A wafer robot takes its motor power and signals through two panel connectors low on its right side. This part holds them on the base. Positions count from the robot's upright axis (x right, y rearward) and the base's underside (z).
- The base is 62 mm high. Its side is flat at x = 121 for y above 0, and a cylinder of radius 121 about the axis for y below 0.
- The base has M3 threads at y = −24 and 44, z = 9 and 53.
- Two D-sub connectors, shell size 3, centred at y = 10, z = 21 and 41. Bodies 41 × 10.6 mm, flanges 53 × 12.5 mm, with M3 jack posts 47 mm apart whose threads reach 3.8 mm behind the flange.
- The base is open behind the bodies and relieved 2 mm behind the jack posts.
- Air fittings above reach x = 135. Nothing may stand out further, connectors included; they rise 6 mm from their seat.
- Plugs are pushed and pulled by hand.
- 200 a year.

The connectors need a flat seat, but the base is flat only behind y = 0 and curves away in front. So the block is milled from aluminium 6061-T6 with a flat outer face and a back that follows the base. It is 3 mm thick on the flat and 7.3 mm at its front edge, y = −32.

The outer face at x = 124 puts the connectors' fronts at 130, 5 mm inside the limit. Each opening is 42 × 11.4 mm, about 0.5 mm clear of the body all round, and 8.6 mm of metal remains between the two. The jack posts screw into the block itself; their ends pass through the 3 mm and run into the base's relief.

Four countersunk M3 screws hold it, 34 mm to each side of the connectors' middle. That puts them outside the flanges, so the block comes off with its connectors in place. It covers the base's full 62 mm height.

The part in FreeCAD (millimetres):

```python
"""Connector block."""

import math

import FreeCAD as App
import Part
from FreeCAD import Vector

CLEAR = {1.6: 1.8, 2: 2.4, 2.184: 2.6, 3: 3.4, 4: 4.5, 5: 5.5, 6: 6.6}
FLAT_HEAD = {1.6: (3, 0.9), 2: (4.48, 1.3), 3: (6.72, 2)}
SKIN_R = 121
BASE_H = 62
BLOCK_X, BLOCK_FRONT, BLOCK_REAR = 124, -32, 56  # connector block
BLOCK_SCREWS = [(y, z) for y in (-24, 44) for z in (9, 53)]
SOCKET_Y, SOCKET_Z, SOCKET_PITCH = 10, (21, 41), 47  # D-sub shell size 3: motor power below, signals above
RIGHT = Vector(1, 0, 0)


def countersunk(d, through, point):
    """A screw hole sunk from a point on the block's outer face."""
    r = CLEAR[d] / 2
    lead = FLAT_HEAD[d][0] / 2 - r
    head = Part.makeCone(r + lead, r, lead, point, -RIGHT)
    shank = Part.makeCylinder(r, through - lead, point - RIGHT * lead, -RIGHT)
    return head.fuse(shank)


def panel(y0, y1, z0, z1, r):
    """A rectangle with round corners, right through the block."""
    x0 = SKIN_R - 10
    box = Part.makeBox(BLOCK_X - x0, y1 - y0, z1 - z0, Vector(x0, y0, z0))
    return box.makeFillet(r, [e for e in box.Edges if e.BoundBox.XLength > 1])


def skin(angle):
    """A point on the base's round front."""
    return Vector(SKIN_R * math.cos(angle), SKIN_R * math.sin(angle), 0)


# The inner side follows the base: round in front, flat behind.
front = math.asin(BLOCK_FRONT / SKIN_R)
arc = Part.Arc(skin(front), skin(front / 2), skin(0)).toShape()
sides = Part.makePolygon([
    skin(0),
    Vector(SKIN_R, BLOCK_REAR, 0),
    Vector(BLOCK_X, BLOCK_REAR, 0),
    Vector(BLOCK_X, BLOCK_FRONT, 0),
    skin(front),
])
block = Part.Face(Part.Wire([arc] + sides.Edges)).extrude(Vector(0, 0, BASE_H))

for z in SOCKET_Z:
    block = block.cut(panel(SOCKET_Y - 21, SOCKET_Y + 21, z - 5.7, z + 5.7, 3))
    for side in (-1, 1):
        point = Vector(BLOCK_X, SOCKET_Y + side * SOCKET_PITCH / 2, z)
        block = block.cut(Part.makeCylinder(3 / 2, 10, point, -RIGHT))
for y, z in BLOCK_SCREWS:
    block = block.cut(countersunk(3, 10, Vector(BLOCK_X, y, z)))

result = block
Part.show(result)
```
